A wall printer's keyboard tray hangs below a flat arm, and this part joins the two; 300 are needed a year. Taking the tray's top face as z = 0, the arm's underside is at z = 35, and both have a 9 mm hole on the same upright axis, where the tray has an ear 40 mm square and the arm's edges lie 15 mm in front of the axis and 15 mm to its left. A hand may lean with 50 N on the tray's front corner, 194 mm from that axis, indoors and in plaster dust.

The part is a 35 mm distance piece that must resist 50 × 0.194 = 9.7 N m of tilting. Slotted aluminium profile, 30 × 30 mm, suits it: it ends flush with the arm's edges, stays inside the tray's ear, and already has a 6.8 mm core on its axis. Sawing it to length leaves one more operation, an M8 thread right through the core, which takes a screw from each end.

Tilting about the edge, 15 mm from the axis, the load pulls on a screw with 9.7/0.015 = 650 N, which is little for M8. The two square sawn ends keep the tray level. The slots stay empty. The piece is tumbled to take off the saw's burrs, then anodised black.

The model, in CadQuery:

```python
"""Tray post."""

import cadquery as cq

PLATE_T = 8
LIGHT = 30
SLOT_W, SLOT_V = 8, 1
BAR_Z = 1180
TRAY_AT = (-375, 83, 1114)  # where the post's axis meets the tray's underside
TRAY_ARM_Z = BAR_Z - LIGHT / 2 - PLATE_T
TRAY_POST_L = TRAY_ARM_Z - TRAY_AT[2] - PLATE_T

lip, room, wall, depth = 2.5, 16.4, 5.5, 9
face = LIGHT / 2
half = [
    (SLOT_W / 2 + SLOT_V, face),
    (SLOT_W / 2, face - SLOT_V),
    (SLOT_W / 2, face - lip),
    (room / 2, face - lip),
    (room / 2, face - wall),
    (room / 2 - depth + wall, face - depth),
]
slot = (
    cq.Workplane("XY")
    .polyline([(-x, y) for x, y in half] + half[::-1])
    .close()
    .extrude(TRAY_POST_L)
)

void = face - room / 2 - 3.6
pitch = LIGHT - void - 3.6
voids = (
    cq.Workplane("XY")
    .rarray(pitch, pitch, 2, 2)
    .rect(void, void)
    .extrude(TRAY_POST_L)
    .edges("|Z")
    .fillet(1)
)

post = cq.Workplane("XY").rect(LIGHT, LIGHT).extrude(TRAY_POST_L).edges("|Z").fillet(2)
for turn in (0, 90, 180, 270):
    post = post.cut(slot.rotate((0, 0, 0), (0, 0, 1), turn))
post = post.cut(voids).faces(">Z").workplane(origin=(0, 0, 0)).hole(8)

result = post
```
